A welding robot's turret needs a part that ends its turn about the vertical axis: it hangs from an iron boss, about 35 × 44 mm and 39 mm deep, 165 mm from that axis, and carries a polyurethane sleeve, 32 mm across and 24 mm long with a bore to order, right under the boss's face. A cast-iron lug on the base meets the sleeve 14 to 24 mm below that face. The drive's peak of 1,225 N m must leave no permanent bend, but in a runaway the part must give way before the lug, which bears 30 kN, and then be replaceable; 300 are needed a year.

The drive pushes with 1,225 / 0.165 = 7.4 kN, on average 19 mm below the face, so the root sees 141 N m.

I turn the pin from 42CrMo4, tempered to about 30 HRC so that it bends and doesn't snap; it yields near 750 MPa. A 13.96 mm neck has a section modulus of 267 mm³, which gives 528 MPa at the drive's peak.

The neck bends fully at 750 × 13.96³ / 6 = 340 N m. That is 18 kN at mid-contact, and 24 kN if the lug presses only with its upper edge, so the lug survives.

The shank is thicker, 19.96 mm for bonding into a 20 mm hole, and reaches 28 mm deep. The step down lies in the last millimetre of the hole, so the pin bends outside the casting. The neck is 24 mm long, as is the sleeve. The pin has no head, so the sleeve, ordered with a 14 mm bore, is glued to the neck with polyurethane adhesive. The shank is held by retaining compound, which lets go at about 250 °C: to replace a bent pin, cut off the sleeve, heat the boss and draw the pin by its neck. The pin is blackened.

The part in CadQuery (millimetres):

```python
"""Large stop pin. z = 0 is the boss's face; the neck points to +z, which is down on the robot."""

import cadquery as cq

LEAD = 0.5  # lead-in chamfer of bores, spigots and shaft ends
PLAY = 0.04  # taken off the shank for its hole, and off the neck for its sleeve
LARGE_STOP = (20, 56)
LARGE_NECK = (14, 24)  # the drive asks 140 N m of it; it yields at 200 and bends at 340, under 18 to 24 kN, which bends the lug with 90 MPa


def necked_shape(shank, neck):
    (d, length), (thin, end) = shank, neck
    r, r_neck = (d - PLAY) / 2, (thin - PLAY) / 2
    return (
        cq.Workplane("XZ")
        .moveTo(0, -length / 2)
        .lineTo(r - LEAD, -length / 2)
        .lineTo(r, -length / 2 + LEAD)
        .lineTo(r, -1 - LEAD)
        .lineTo(r - LEAD, -1)
        .lineTo(thin / 2 + 1, -1)
        .lineTo(r_neck, 0)
        .lineTo(r_neck, end - LEAD)
        .lineTo(r_neck - LEAD, end)
        .lineTo(0, end)
        .close()
        .revolve(360, (0, 0), (0, 1))
    )


result = necked_shape(LARGE_STOP, LARGE_NECK)
```
